We need the seal between the two housing halves of a door interlock switch. It keeps dust and coolant out of the contacts to IP67, which is 0.1 bar of water, at -20 to 60 °C.

The cover has a groove 2 mm wide and 1.8 mm deep. The other half closes it with a flat face, and four screws pull the two into contact.

The groove's centreline is a rectangle of 38 x 135 mm with 3 mm corners. Taking its middle as datum, it swerves inward round two screws at x ±17.8, y 7 mm: an arc of 3.7 mm radius about each screw, joined to the long sides by 3 mm radii.

The cover is fitted with its groove facing the body, so the seal must stay in by itself until the screws are tight. Quantity: 30,000 a year.

A seal for a closed groove has to be taller than the groove but smaller in section, since rubber changes shape and hardly changes volume. I make it 2.3 mm high and 1.3 mm wide. The closed joint squeezes it by (2.3 - 1.8) / 2.3 = 22%, and it then spreads to about 1.3 x 2.3 / 1.8 = 1.7 mm, which still fits the 2 mm groove.

At 1.3 mm wide it would fall out of the cover during fitting. Twelve round nibs, 2.2 mm across, therefore grip the groove's walls: eight along the sides and four at the ends. They are only 1.3 mm high and stop 0.5 mm short of the top and bottom, so the two sealing faces run on unbroken.

The material is NBR, which stands coolant and this temperature range. It is compression moulded in a tool that parts at half height, which keeps the flash off the sealing faces.

CAD program (CadQuery, mm):

```python
"""Gasket. At its free height; body and cover squeeze it by a fifth, and its nibs keep it in the groove.

The middle of the groove's rectangle, the brief's datum, lies at x = 0, y = 80 here.
"""

import math

import cadquery as cq

WIDTH = 42
WALL = 3
DIAL_Z = 87
SIDE_SCREWS = [(-17.8, DIAL_Z), (17.8, DIAL_Z)]
ROOM_Z0 = 13.5
ROOM_Z1 = 146.5
GASKET_AT = 1
GASKET_W = 1.3
GASKET_H = 2.3
GROOVE_W = 2


def room_outline(grow=0):
    """The sealed room, which passes inside the side screws"""
    # A sharp-cornered core, grown by the corner radius
    corner = 2
    x = WIDTH / 2 - WALL - corner
    y0, y1 = ROOM_Z0 + corner, ROOM_Z1 - corner
    (left, _), (right, _) = SIDE_SCREWS
    r = 9.4 / 2 + corner
    h = math.sqrt(r**2 - (right - x) ** 2)
    return (
        cq.Workplane("XY")
        .moveTo(-x, y0)
        .lineTo(x, y0)
        .lineTo(x, DIAL_Z - h)
        .threePointArc((right - r, DIAL_Z), (x, DIAL_Z + h))
        .lineTo(x, y1)
        .lineTo(-x, y1)
        .lineTo(-x, DIAL_Z + h)
        .threePointArc((left + r, DIAL_Z), (-x, DIAL_Z - h))
        .close()
        .offset2D(corner + grow)
    )


def seal_path(width, height):
    outer = room_outline(GASKET_AT + width / 2).extrude(height)
    return outer.cut(room_outline(GASKET_AT - width / 2).extrude(height))


side, middle = WIDTH / 2 - WALL + GASKET_AT, (ROOM_Z0 + ROOM_Z1) / 2
gasket = seal_path(GASKET_W, GASKET_H)
for grid in ((2 * side, 38, 2, 4), (side, ROOM_Z1 - ROOM_Z0 + 2 * GASKET_AT, 2, 2)):
    nibs = (
        cq.Workplane("XY", origin=(0, middle, 0.5))
        .rarray(*grid)
        .circle(GROOVE_W / 2 + 0.1)
        .extrude(GASKET_H - 1)
    )
    gasket = gasket.union(nibs)

result = gasket
```
